Dirty water enters a robot's waste tank with hair and litter. A removable catcher hangs in the tank's mouth and holds them back. Datum: centre of the mouth, on the tank's top; x toward the inlet.

- Mouth: 100 (x) × 140 mm. Corner radii are 36 mm at −x and 20 mm at +x.
- A seal surrounds the mouth 5.5 mm outside its edge. Four pins on the closed hatch end 2.5 mm above the tank.
- Inlet spout: along x, 30 mm outside, 26 mm bore, 32 mm below the datum. Its end is at x 52.
- The highest water level is 62 mm below the datum.
- It is lifted out by hand and rinsed.
- Warm water, detergent.
- Quantity: 2,000 a year.

It has to lift straight out past a fixed spout, so the walls taper inward and pass the spout's end with about 3 mm to spare. A 34 mm hole in the wall faces the spout. The mouth's unequal corners are copied, so the hole can only face that way.

The basket is 54 mm deep, which keeps its floor 8 mm above the highest water; litter drains instead of floating. The floor has 28 slots of 34 × 3 mm, about 2,800 mm² in all, or five times the spout's bore. It can clog a good deal before water backs up.

A 2.4 mm rim reaches 5 mm over the mouth's edge. It stays inside the seal, and the hatch's pins hold it down with 0.1 mm of play.

Polypropylene stands detergent and rinses clean. Walls of 2 mm are injection moulded; the side hole is drilled afterwards, which saves a slide in the mould.

CAD program (CadQuery, mm):

```python
"""Basket. It hangs by its rim in the waste tank's mouth, above the water, and catches what the hose brings."""

import math
import cadquery as cq

DRAFT = math.tan(math.radians(1.5))
WASTE_TOP = 828
HATCH_SIZE = (136, 218)
BASKET_DEPTH = 54
BASKET_RIM = 2.4
GASKET_OUT = (5.5, 15.5)
MOUTH = [(-50, -70, 36), (50, -70, 20), (50, 70, 20), (-50, 70, 36)]  # an arm passes; the basket fits one way round only
INLET_Z = 796


def outline(workplane, grow=0.0):
    """The mouth's outline on the workplane, with its sides moved outward by grow."""
    (left, front, wide), _, (right, back, tight), _ = MOUTH
    left, front, right, back = left - grow, front - grow, right + grow, back + grow
    wide, tight = wide + grow, tight + grow
    return (
        workplane.moveTo(left + wide, front)
        .lineTo(right - tight, front)
        .tangentArcPoint((right, front + tight), relative=False)
        .lineTo(right, back - tight)
        .tangentArcPoint((right - tight, back), relative=False)
        .lineTo(left + wide, back)
        .tangentArcPoint((left, back - wide), relative=False)
        .lineTo(left, front + wide)
        .tangentArcPoint((left + wide, front), relative=False)
        .close()
    )


def basket_form(inset):
    height = BASKET_DEPTH + BASKET_RIM
    grow = -0.4 - inset
    bottom = outline(cq.Workplane("XY", origin=(0, 0, inset - BASKET_DEPTH)), grow - DRAFT * height)
    return outline(bottom.workplane(offset=height), grow).loft(ruled=True)


drilled = True

rim = outline(cq.Workplane("XY"), GASKET_OUT[0] - 0.5).extrude(BASKET_RIM)
slots = (
    cq.Workplane("XY", origin=(0, 0, -BASKET_DEPTH))
    .rarray(40, 7.5, 2, 14)
    .slot2D(34, 3)
    .extrude(2)
)

basket = basket_form(0).union(rim).cut(basket_form(2)).cut(slots)
if drilled:
    inlet = cq.Workplane("YZ", origin=(0, 0, INLET_Z - WASTE_TOP)).circle(34 / 2).extrude(HATCH_SIZE[0])
    basket = basket.cut(inlet)

result = basket
```
